A plasma block takes up an estimated 1.75 kW, and passes most of it to water in a copper hairpin on its back. This part covers the hairpin, helps to lead heat into it and carries the ignition module. Positions are x/y in mm on the block's back, from the level of the gas loop's centre, y towards the gas port.

- Hairpin: 9.53 mm tube, half sunk in the block. Its legs at x = ±22 run out past y = 92, and a half circle about 0/-50 joins them.
- Block threads: M5, 12 deep, at ±33/-62, ±33/8 and ±33/76.
- A 30 mm window plug at 0/-39 stands 12 mm out. It must unscrew with this part in place.
- So must two block bolts with 10 mm heads, at ±42/64.
- Module: 180 g, 5 W, base 44 x 76 mm about 0/40, M4 screws at 0/7 and 0/73.
- Cable tie mount: M3 at -33/-34.
- Room: x ±50, y -90 to 96.
- Block at about 100 C; 400 a year.

Half of the hairpin's surface stands out of the block, and would take up little heat if left bare. A flat plate with a matching half-round bed, 9.6 mm wide, brings metal to that half too. The tube has 0.07 mm of play, which thermal compound fills.

I mill it from 6061-T6, which conducts well and takes threads. It is 12.7 mm thick, so 7.9 mm remains behind the bed. Six M5 screws in counterbores, three on each side of the hairpin, pull the plate flat onto the block.

At 80 mm wide, the plate ends short of the block bolts' centres. An 11 mm scallop in each edge lets their 10 mm heads out. A 31 mm hole passes the window plug, and just fits between the legs: 1.7 mm of metal is left beside the bed.

The plate is 172 mm long and stops 4 mm short of the limit at the port. The module's two M4 threads go right through, between the legs. The tie mount's M3 thread is blind.

CAD program (CadQuery, mm):

```python
"""Clamp plate. It clamps the hairpin in its bed and carries the ignition module.

x and y are as on the block's back; z = 0 is the plate's outer face, 12.7 above the block's back
"""

import math

import cadquery as cq

HEIGHT = 256
MID = HEIGHT / 2
CLEAR = {3: 3.4, 4: 4.5, 5: 5.5, 6: 6.6}
PLATE_T = 32
CBORE_D, CBORE_DEPTH = 9.5, 6
TUBE_X = 22
TUBE_DEPTH = 12
TUBE_SEAT = 9.6
HAIRPIN_Z = -50
TEE_FOOT = 15
TEE_SOCKET = 8
BLOCK_L = HEIGHT - 2 * PLATE_T
HEAD_T = 14
LEG_Z = 39
BREAK = 2
TAIL = HEAD_T + BREAK - BLOCK_L / 2
BOLT_X = 42
BOLT_Z = 64
BOLT_HOLES = [(x, BOLT_Z) for x in (-BOLT_X, BOLT_X)]
MOUNTS = [(x, z) for x in (-33, 33) for z in (-62, 8, 76)]
CLAMP_PLATE_W = 80
COLD_TOP = 92
COLD_T = 12.7
BOLT_ACCESS = 11
WINDOW_ACCESS = 31
COLD_THREAD = {3: 7.5, 4: COLD_T + 2, 5: COLD_T + 2}
IGNITER_AT = (0, 40)
IGNITER_HOLES = [(0, -33), (0, 33)]
MOUNT_SCREW = 10
CLAMP_TIES = {"return": (-33, -24, -90)}


def tapped(size, core, thread, spare=2):
    """What drill and tap take out under z = 0."""
    return (
        cq.Workplane("XZ")
        .polyline([(0, 0), (size / 2, 0), (size / 2, -thread), (core / 2, -thread),
                   (core / 2, -thread - spare), (0, -thread - spare - 0.3 * core)])
        .close()
        .revolve(360, (0, 0, 0), (0, 1, 0))
    )


def tie_screw(x, y, turn):
    angle = math.radians(turn)
    return x + MOUNT_SCREW * math.cos(angle), y + MOUNT_SCREW * math.sin(angle)


CLAMP_PLATE_TAPS = {3: [tie_screw(*CLAMP_TIES["return"])], 4: [(IGNITER_AT[0] + x, IGNITER_AT[1] + y) for x, y in IGNITER_HOLES]}
TAP_DRILL = {3: 2.5, 4: 3.3, 5: 4.2, 6: 5, 8: 6.8}


def u_path(leg):
    """Two legs along y, from y = 0, and the bend that joins them."""
    return (
        cq.Workplane("XY")
        .moveTo(-TUBE_X, 0)
        .lineTo(-TUBE_X, leg)
        .threePointArc((0, leg + TUBE_X), (TUBE_X, leg))
        .lineTo(TUBE_X, 0)
    )


def hairpin_bed():
    """The hairpin's room, as seen on a block's back: half of it in the block, half in the plate that clamps it."""
    return (
        cq.Workplane("XZ", origin=(-TUBE_X, 0, 0))
        .circle(TUBE_SEAT / 2)
        .sweep(u_path(HAIRPIN_LEG))
        .rotate((0, 0, 0), (1, 0, 0), 180)
        .translate((0, HAIRPIN_Z + HAIRPIN_LEG, 0))
    )


HAIRPIN_LEG = MID - TUBE_DEPTH - TEE_FOOT + TEE_SOCKET - HAIRPIN_Z

part = (
    cq.Workplane("XY")
    .moveTo(0, (COLD_TOP + TAIL) / 2)
    .rect(CLAMP_PLATE_W, COLD_TOP - TAIL)
    .extrude(-COLD_T)
    .pushPoints(BOLT_HOLES)
    .hole(BOLT_ACCESS)
    .pushPoints([(0, -LEG_Z)])
    .hole(WINDOW_ACCESS)
    .cut(hairpin_bed().translate((0, 0, -COLD_T)))
    .pushPoints(MOUNTS)
    .cboreHole(CLEAR[5], CBORE_D, CBORE_DEPTH)
)

for size, places in CLAMP_PLATE_TAPS.items():
    for x, y in places:
        part = part.cut(tapped(size, TAP_DRILL[size], COLD_THREAD[size], 1.3).translate((x, y, 0)))

result = part
```
